This threaded block anchors a 1/2-13 UNC bolt inside a galvanised strut channel. Measured from the bolt axis, it enters lengthwise through a mouth reaching 11.1 mm each way, turns clockwise seen from the bolt head, and must stop itself just past a quarter turn against walls 17.95 mm away. It then pulls up against the edges of two lips, each 2.7 mm thick and centred 12.45 mm from the axis.

The bolt is tightened to 68 N m, a pull of 26.8 kN, and the joint must resist 6.7 kN along the channel. Underneath, the block permanently carries a coil spring of 1.0 mm wire on a 17 mm mean diameter, whose top 240 degrees lie flat and which pushes with about 11 N. Use is indoors and dry; 1,000,000 are needed a year.

Bending at the hole governs: 13.4 kN a side on an 8.85 mm lever is 119 N m. Mild steel S235, 12.7 mm thick and case hardened, should bear about 142 N m if its core reaches 410 MPa, which each lot must prove.

At this volume the block is coined and cropped cold from round-edged bar, then drilled and tapped. It is 34.5 mm long and up to 20.1 mm wide. Two opposite corners are rounded to pass the walls; the full ones catch at about 95 degrees.

Grooves at 25 mm centres, 4.4 mm wide at the top, take the lips with about 0.8 mm of play a side. Their hard teeth run across the lips and bite against slip.

A ring groove 1.2 mm deep sinks the spring's flat top below the face. Two 30 degree stakes fold its outer wall over the wire. They face the block's ends, because the bar's rounded edges thin that wall at the long sides. Zinc plating suits the dry use.

The part in build123d (millimetres):

```python
"""Nut."""

from build123d import *

length, width, thick = 34.5, 19.5, 12.7
bar_r = 2.7
turn_r = 16.5  # two corners clear the walls; the other two stop the quarter turn
edge_r = 0.6  # roll-over round the cropped ends
flatten = 0.1  # the tools level both faces, which leaves a crease along the shoulders
section_step = 2.1
sections = [(2.9, 0.3), (3, 0.25), (3.3, 0.15), (3.5, 0.05), (3.4, 0), (3.2, 0.1), (3, 0.15), (3.2, 0.05)] + [(3.3, 0)] * 4
thread_d = 12.7
sink_d = 14.3
under_sink_d, sink_floor_d = 13, 11.2  # both countersinks are coined before the hole is made
groove_centres, groove_w, groove_floor, groove_deep = 25, 4.4, 1.8, 1.5
outer_teeth, inner_teeth, tooth_pitch, tooth_w = 4, 5, 4.5, 1.8  # they lean on the outer and the inner wall in turn
wire_d, coil_r = 1, 8.5
seat_w, seat_floor, seat_deep = 1.3, 1, 1.2  # ring groove round the hole, whose sloping walls centre the wire
stakes, stake_arc = 2, 30  # its outer wall is folded over the wire on opposite sides of the hole
stake_r, stake_w, stake_deep = 9.3, 0.9, 1  # marks of the chisels, whose sloping faces look toward the wire
stake_gap = 0.75  # what the lugs leave of the groove's mouth
heap_w, heap_h = 1.6, 0.3  # the rest of the metal rises behind the chisels


def make_tooth():
    """Half a pyramid: its ridge falls from the top of one groove wall to the foot of the other."""
    with BuildPart() as tooth:
        with BuildSketch() as base:
            Polygon((0, -groove_floor / 2), (tooth_w / 2, groove_floor / 2), (-tooth_w / 2, groove_floor / 2), align=None)
        loft([base.face(), Vertex(0, groove_w / 2, groove_deep)], ruled=True)
    return tooth.part


def make_body(cropped=True):
    """The bar as it is coined: toothed grooves, countersinks and the spring's seat."""
    with BuildPart() as body:
        # Round-shouldered bar
        for k in range(1 - len(sections), len(sections)):
            shoulder_r, swell = sections[abs(k)]
            with BuildSketch(Plane.XZ.offset(k * section_step)) as section, Locations((0, thick / 2)):
                Rectangle(width + 2 * swell, thick + 2 * flatten)
                fillet(section.vertices().group_by(Axis.Y)[-1], shoulder_r)
                fillet(section.vertices().group_by(Axis.Y)[0], bar_r)
        loft()
        # Ends, each with one turning corner
        if cropped:
            with BuildSketch(Plane.XY.offset(thick / 2)) as plan:
                Rectangle(2 * turn_r, length)
                fillet([v for v in plan.vertices() if v.X * v.Y > 0], turn_r)
            extrude(amount=thick, both=True, mode=Mode.INTERSECT)
            fillet(body.edges(Select.NEW), edge_r)
        # Levelled faces and their countersinks
        for face, d in ((Plane.XY, under_sink_d), (-Plane.XY.offset(thick), sink_d)):
            split(bisect_by=face)
            with Locations(face):
                Cone(d / 2, sink_floor_d / 2, (d - sink_floor_d) / 2,
                     align=(Align.CENTER, Align.CENTER, Align.MIN), mode=Mode.SUBTRACT)
        # Grooves, less their teeth
        with BuildPart(mode=Mode.SUBTRACT):
            with BuildSketch(Plane.YZ), Locations((groove_centres / 2, thick)):
                Polygon((-groove_w / 2, 0), (-groove_floor / 2, -groove_deep),
                        (groove_floor / 2, -groove_deep), (groove_w / 2, 0), align=None)
            extrude(amount=width, both=True)
            for count, turn in ((outer_teeth, 0), (inner_teeth, 180)):
                with Locations((0, groove_centres / 2, thick - groove_deep)), GridLocations(tooth_pitch, 0, count, 1):
                    add(make_tooth(), rotation=(0, 0, turn), mode=Mode.SUBTRACT)
            mirror(about=Plane.XZ)
        # Seat
        with BuildSketch(Plane.YZ), Locations((coil_r, 0)):
            Polygon((-seat_w / 2, 0), (seat_w / 2, 0), (seat_floor / 2, seat_deep), (-seat_floor / 2, seat_deep), align=None)
        revolve(mode=Mode.SUBTRACT)
    return body.part


staked = True

with BuildPart() as nut:
    add(make_body())
    Hole(thread_d / 2)
    if staked:
        places = [Plane.YZ.rotated((0, 0, 360 * k / stakes - stake_arc / 2)) for k in range(stakes)]
        rim_r = coil_r + seat_w / 2
        # Lugs and heaps
        with BuildSketch(*places):
            Polygon((rim_r - seat_w + stake_gap, 0), (rim_r, 0), (rim_r, stake_deep), align=None)
            with Locations((coil_r, seat_deep - wire_d / 2)):
                Circle(wire_d / 2, mode=Mode.SUBTRACT)
            with Locations((stake_r + stake_w, 0)):
                Polygon((0, 0), (0, -heap_h), (heap_w, 0), align=None)
        revolve(revolution_arc=stake_arc)
        # Chisel marks
        with BuildSketch(*places), Locations((stake_r, 0)):
            Polygon((0, 0), (stake_w, 0), (stake_w, stake_deep), align=None)
        revolve(revolution_arc=stake_arc, mode=Mode.SUBTRACT)

result = nut.part
```
